Second of three reductions in a toy gearbox: a wheel driven by one pinion, and a pinion driving the next wheel. Its axle is the datum; z runs along it from the case's split, in mm.
- Turns on a fixed 1.5 steel axle between case faces at z ±5.
- Driven at 35:8 by an 8-tooth pinion 10.65 away, teeth from z −4.7 up.
- Drives a 39-tooth wheel 11.65 away, at z −2 to 1.2, tip radius 10.05.
- All teeth module 0.5, 20 degrees; pinions shifted +0.5, wheels −0.5.
- A crown gear of 8.8 radius, on the driving pinion's axle, fills the space above z 1.65.
- Load: 9 N at the output teeth at stall. Speed about 630 rpm.
- 100,000 a year.

Both rows of teeth go in one acetal moulding, which needs no joint between them and runs well on steel.

The 35-tooth wheel is 2 mm wide and lies at z −4.4 to −2.4, 0.4 mm below the wheel that the pinion drives. The pinion runs from there to z 1. It must stop short: the crown gear reaches to 1.85 mm from this axle, inside the pinion's 2.65 mm tip radius. Ending at z 1 leaves 0.65 mm. Above that only a hub of 1.5 mm radius goes on to the case face.

The bore is 1.6 mm, with a lead-in at each end, and leaves 0.7 mm under the pinion's roots. Hub ends at z ±4.85 give 0.3 mm of end float in all. A low ring on the wheel's back takes the mould's gate, so the scar bears on nothing.

The part in CadQuery (millimetres):

```python
"""Middle gear."""

import math
import cadquery as cq

DRAFT = 1
BOX_M = 0.5
SMALL_Z = 8
MIDDLE_Z = 35
SHIFT, SMALL_BACKLASH, WHEEL_BACKLASH = 0.5, 0.05, 0.09
SMALL_ADDENDUM, SMALL_DEDENDUM, WHEEL_ADDENDUM = 0.8, 1.45, 1.1
MIDDLE_FACE = (-4.4, -2.4)
MIDDLE_PINION_END = 1
BOSS_FACE, END_FLOAT, SMALL_HUB_D, BORE_LEAD_IN = 5, 0.3, 3, 0.2
GATE_RING_R = 5
GATE_RING_W = 1.4
AXLE_D = 1.5
AXLE_PLAY = 0.1
AXLE_BOSS_D = 4
GEAR_END = BOSS_FACE - END_FLOAT / 2


def polar(radius, degrees):
    return radius * math.cos(math.radians(degrees)), radius * math.sin(math.radians(degrees))


def gear_outline(z, module, teeth, shift=0, addendum=1, dedendum=1.25, backlash=0):
    """Involute teeth of 20 degrees, the first one on +x."""
    pressure = math.radians(20)
    pitch_r = module * teeth / 2
    base, tip, root = pitch_r * math.cos(pressure), pitch_r + module * (addendum + shift), pitch_r - module * (dedendum - shift)
    thickness = module * (math.pi / 2 + 2 * shift * math.tan(pressure)) - backlash
    start = max(base, root)
    flank = (start + tip) / 2

    def half_angle(r):
        roll = math.acos(min(base / r, 1))
        return math.degrees(thickness / (2 * pitch_r) + math.tan(pressure) - pressure - math.tan(roll) + roll)

    outline = cq.Workplane("XY", origin=(0, 0, z)).moveTo(*polar(root, -half_angle(root)))
    for k in range(teeth):
        middle = 360 * k / teeth
        if root < start:
            outline = outline.lineTo(*polar(start, middle - half_angle(start)))
        outline = (
            outline
            .threePointArc(polar(flank, middle - half_angle(flank)), polar(tip, middle - half_angle(tip)))
            .threePointArc(polar(tip, middle), polar(tip, middle + half_angle(tip)))
            .threePointArc(polar(flank, middle + half_angle(flank)), polar(start, middle + half_angle(start)))
        )
        if root < start:
            outline = outline.lineTo(*polar(root, middle + half_angle(root)))
        outline = outline.threePointArc(
            polar(root, middle + 180 / teeth), polar(root, middle + 360 / teeth - half_angle(root))
        )
    return outline.close()


def small_pinion_outline(z):
    return gear_outline(z, BOX_M, SMALL_Z, SHIFT, SMALL_ADDENDUM, SMALL_DEDENDUM, SMALL_BACKLASH)


def wheel_outline(z, teeth):
    return gear_outline(z, BOX_M, teeth, -SHIFT, WHEEL_ADDENDUM, backlash=WHEEL_BACKLASH)


def axle_bore(start, end):
    """A gear's bore, with a lead-in at each end."""
    r = (AXLE_D + AXLE_PLAY) / 2
    return (
        cq.Workplane("XZ")
        .polyline([(0, start), (r + BORE_LEAD_IN, start), (r, start + BORE_LEAD_IN), (r, end - BORE_LEAD_IN), (r + BORE_LEAD_IN, end), (0, end)])
        .close()
        .revolve(360, (0, 0, 0), (0, 1, 0))
    )


def gate_ring(face, end):
    inner, outer = GATE_RING_R - GATE_RING_W / 2, GATE_RING_R + GATE_RING_W / 2
    draft = abs(end - face) * math.tan(math.radians(5 * DRAFT))
    return (
        cq.Workplane("XZ")
        .polyline([(inner, face), (outer, face), (outer - draft, end), (inner + draft, end)])
        .close()
        .revolve(360, (0, 0, 0), (0, 1, 0))
    )


back, front = MIDDLE_FACE
wheel = wheel_outline(back, MIDDLE_Z).extrude(front - back)
pinion = small_pinion_outline(front).extrude(MIDDLE_PINION_END - front)
hub = cq.Workplane("XY").circle(SMALL_HUB_D / 2).extrude(GEAR_END, both=True)
boss = cq.Workplane("XY", origin=(0, 0, -GEAR_END)).circle(AXLE_BOSS_D / 2).extrude(GEAR_END + back)

result = (
    wheel
    .union(pinion)
    .union(hub)
    .union(boss)
    .union(gate_ring(back, -GEAR_END))
    .cut(axle_bore(-GEAR_END, GEAR_END))
)
```
